Behind a motor's stator, three 2.8 mm leads, their links and a splice 7 across lie on the end turns, close to a rotor that turns at 2000 rpm, and something has to keep them apart; 5,000 motors a year need it. Take the tops of the winding insulator's horns, at radius 52.6 to 54.3, as the datum: the insulator's outer fence, 77.4 in radius, stands 5 above it; the housing's bore is 82.5 in radius; the rear shield's rim, from radius 76.5 outward, begins at 27; and the leads leave through a rubber-lined hole, 18 across, whose centre lies at 13 and whose lining ends at radius 77.9. The rotor is 51.3 in radius, and the air in there can pass 100 °C.

The leads need a closed channel with one way out. A ring-shaped hood does this in one piece: an inner wall toward the rotor, a skirt outside and a roof, all 2 thick. It is moulded in glass-filled PBT, which keeps its shape in that heat, and parts at its rims with 1 degree of draft.

The inner wall stands on the horns with a bore of 105.2, 1.3 clear of the rotor. The skirt slips over the fence with 0.2 a side and so centres the guard. Between them the channel is 23 wide at the mouth and 24.5 deep, room for splice and crossing leads.

A notch 19 wide lets the leads out. The rubber lining reaches into it and keeps the guard from turning. At 26.5 high the roof stops 0.5 short of the shield, which therefore keeps the guard on.

The model, in FreeCAD:

```python
"""Lead guard. A hood over the rear end turns, which shuts leads, links and star point off from the rotor.
It stands on the insulator's horns, is centred by its fence and clocked by the window's lining; the shield's spigot keeps it on."""

import math
import FreeCAD as App
import Part
from FreeCAD import Vector

LEAD_IN = 0.5
FENCE_R = 75
FENCE_T = 2.5
MOULD_DRAFT = 1
GUARD_H, GUARD_WALL, GUARD_BORE, GUARD_PLAY, GUARD_NOTCH = 26.5, 2, 105.2, 0.2, 19


def tan(degrees):
    return math.tan(math.radians(degrees))


def outline(points, y=0):
    """An upright face at y through the corners (u, v) or (u, v, radius)."""
    corners = [Vector(p[0], y, p[1]) for p in points]
    bends = []
    for i, p in enumerate(points):
        corner = corners[i]
        if len(p) == 2:
            bends.append((corner, None, corner))
            continue
        radius = p[2]
        back = (corners[i - 1] - corner).normalize()
        onward = (corners[(i + 1) % len(corners)] - corner).normalize()
        half = back.getAngle(onward) / 2
        reach = radius / math.tan(half)
        middle = corner + (back + onward).normalize() * (radius / math.sin(half) - radius)
        bends.append((corner + back * reach, middle, corner + onward * reach))

    edges = []
    for i, (start, middle, end) in enumerate(bends):
        edges.append(Part.LineSegment(bends[i - 1][2], start).toShape())
        if middle is not None:
            edges.append(Part.Arc(start, middle, end).toShape())
    return Part.Face(Part.Wire(edges))


def half_section(points):
    """The same through (radius, z), revolved about Z."""
    return outline(points).revolve(Vector(0, 0, 0), Vector(0, 0, 1), 360)


GUARD_SKIRT_R = FENCE_R + FENCE_T + GUARD_PLAY / 2
GUARD_LEAN = GUARD_H * tan(MOULD_DRAFT)


def lead_guard_room():
    """The channel for the leads, and the notch by which they leave it, as the core forms them."""
    inner, deep = GUARD_BORE / 2 + GUARD_WALL, GUARD_H - GUARD_WALL
    channel = half_section([(inner, 0), (GUARD_SKIRT_R + LEAD_IN, 0), (GUARD_SKIRT_R, LEAD_IN), (GUARD_SKIRT_R - GUARD_LEAN, deep, 1), (inner + GUARD_LEAN, deep, 1)])
    half = GUARD_NOTCH / 2
    notch = outline([(-half - GUARD_LEAN, 0), (half + GUARD_LEAN, 0), (half, deep, 1), (-half, deep, 1)], FENCE_R - GUARD_WALL).extrude(Vector(0, GUARD_NOTCH, 0))
    return channel.fuse(notch).removeSplitter()


bore, rim = GUARD_BORE / 2, GUARD_SKIRT_R + GUARD_WALL
guard = half_section([(bore, 0), (rim, 0), (rim - GUARD_LEAN, GUARD_H, GUARD_WALL), (bore + GUARD_LEAN, GUARD_H, GUARD_WALL)])

result = guard.cut(lead_guard_room()).removeSplitter()
Part.show(result)
```
